The rotor of a 690 V, 250 A knife switch is a row of sections. This one lies between two poles, whose planes are 20 mm either side of its middle, and turns one blade of each.
- Blade: 3 mm thick, its near face 2.1 mm from the pole's plane. Its waist, centred on the axis, is 15 mm wide and 27.4 mm long.
- Behind each blade a bowed spring presses with 80 N on a seat 11.9 mm from the middle, along a line across the blade.
- At each pole's plane the next section has a tongue beside one edge of the blade and a groove beside the other. Both are 40 degrees wide, between radii of 12.5 and 16.7 mm; the tongue reaches 4 mm past the plane, and the groove is 4.3 mm deep from it. Leave 0.3 mm between sections endwise.
- Housing bore: 34.3 mm, 8 mm long, at the middle.
- Swing 45 degrees each way. Worst torque 24 N m, if a far pole's contacts weld.
- It must insulate pole from pole and resist flame.
- 40,000 a year.

Torque has to pass from pole to pole through an insulator, so I mould the section in flame-retardant, glass-filled PA6.

The journal is 34 mm in diameter, with 0.15 mm of play all round. It tapers 1 degree each way from its middle, where the bore carries it. Hollows from both ends leave a ring about 4.6 mm thick, which avoids a solid lump that would sink. A closed 2.4 mm web between them separates the poles, and a rib across each hollow supports the spring.

Two jaws at each end stand 15.2 mm apart and grip the blade's 15 mm waist. One jaw ends in a tongue and the other has a groove, so each joint has two tongues. At 24 N m each takes 24 / (2 x 0.0146) = 820 N. Over a root of about 10 x 4.2 mm that is 20 MPa in shear, before bending.

A flat 0.5 mm deep on the journal keeps the gate's scar off the bore.

The model, in build123d:

```python
"""Rotor middle."""

from functools import cache
from math import cos, radians, sin, tan
from build123d import *

POLE = 40  # pitch of the poles inside the housing
DRAFT, BORE_DRAFT = 1, 0.6
FIT = 0.1
KEY_FIT = 0.05
BAR_T = 3
BLADE_T = 3
WAIST = 15
WAIST_L = 27.4
PAD_H = 0.6
BLADE_IN = BAR_T / 2 + PAD_H
LEAF_T = 0.8
LEAF_RISE = 2.2
LEAF_SEAT = BLADE_IN + BLADE_T + LEAF_RISE + LEAF_T
ROTOR_D, ROTOR_BORE, ROTOR_WEB = 34, 24.8, 2.4
JAW_OUT, JAW_IN, TONGUE_ANGLE, TONGUE_L = 16.7, 12.5, 40, 4
JAW_GAP = 0.3  # between the sections, so that the housing cannot clamp the rotor endwise
GATE_FLAT = 0.5  # on each journal: it keeps the gate's scar clear of the bore


def polar(r, angle):
    return r * cos(radians(angle)), r * sin(radians(angle))


def mirrored(corners, sx=-1, sy=1):
    """Half an outline, closed by its mirror image."""
    return corners + [(sx * x, sy * y, r) for x, y, r in reversed(corners)]


def outline(corners):
    """A face through corners (x, y, radius)."""
    with BuildSketch() as sketch:
        with BuildLine():
            Polyline([c[:2] for c in corners], close=True)
        make_face()
        for x, y, r in corners:
            if r:
                fillet(sketch.vertices().sort_by_distance((x, y, 0))[0], r)
    return sketch.sketch


def drafted(sketch, z0, z1, angle=DRAFT):
    """The sketch at z0, drawn to z1 and narrowing on its way."""
    with BuildPart() as prism:
        with BuildSketch(Plane.XY.offset(z0)):
            add(sketch)
        extrude(amount=z1 - z0)
        sides = [face for face in prism.faces() if abs(face.normal_at().Z) < 0.5]
        solids = [solid.draft([f for f in sides if f in solid.faces()], Plane((0, 0, z0), z_dir=(0, 0, z1 - z0)), angle) for solid in prism.solids()]
    return Part(solids)


@cache
def jaws():
    """Two jaws from the spring's seat down to the pole; the tongue of one enters the groove of the next section's."""
    with BuildSketch() as arcs:
        Circle(JAW_OUT)
        Circle(JAW_IN, mode=Mode.SUBTRACT)
        Rectangle(WAIST_L - 0.4, ROTOR_D, mode=Mode.INTERSECT)
        Rectangle(ROTOR_D, WAIST + 2 * FIT, mode=Mode.SUBTRACT)
    x, y = polar(ROTOR_D, 90 - TONGUE_ANGLE / 2)  # radial flanks, which do not spread the groove
    beside_tongue = [(0, 0, 0)] + mirrored([(x, -y, 0), (y, -y, 0), (y, y, 0)])
    wider = (KEY_FIT + TONGUE_L * tan(radians(DRAFT))) / sin(radians(TONGUE_ANGLE / 2))
    groove = [(0, -wider, 0)] + mirrored([(x, y - wider, 0)])
    with BuildPart() as pair:
        add(drafted(arcs.sketch, LEAF_SEAT, -TONGUE_L, BORE_DRAFT))
        add(drafted(outline(beside_tongue), -TONGUE_L, JAW_GAP / 2), mode=Mode.SUBTRACT)
        add(drafted(outline(groove), 0, TONGUE_L + JAW_GAP), mode=Mode.SUBTRACT)
        flanks = pair.edges().filter_by(GeomType.LINE).filter_by(lambda e: abs(e.center().X) < JAW_IN / 2)
        fillet([e for e in flanks if abs(e.center().Z - (TONGUE_L + JAW_GAP if e.center().Y > 0 else JAW_GAP / 2)) < 0.01], 0.4)  # their roots
    return pair.part


def journal():
    """The section that runs in the housing; its flat faces the way the blades point, square to the hand's push on the switch's handle."""
    with BuildSketch() as section:
        Circle(ROTOR_D / 2)
        split(bisect_by=Plane.YZ.offset(ROTOR_D / 2 - GATE_FLAT), keep=Keep.BOTTOM)
    return section.sketch


def rotor_cores(z, deep):
    """Two hollows behind the spring's seat; the rib between them carries the spring."""
    with BuildSketch() as cores:
        Circle(ROTOR_BORE / 2)
        Rectangle(ROTOR_WEB, ROTOR_D, mode=Mode.SUBTRACT)
        fillet(cores.vertices().filter_by(lambda v: abs(v.Y) > 1), 1)
    return [core.fillet(0.6, core.edges().group_by(Axis.Z)[-1]) for core in drafted(cores.sketch, z, z + deep).solids()]


seat = POLE / 2 - LEAF_SEAT
with BuildPart() as rotor:
    add(drafted(journal(), 0, -seat))
    add(rotor_cores(-seat, seat - ROTOR_WEB / 2), mode=Mode.SUBTRACT)
    add(Pos(0, 0, -POLE / 2) * jaws())
    add(rotor.part.rotate(Axis.X, 180))

result = rotor.part
```
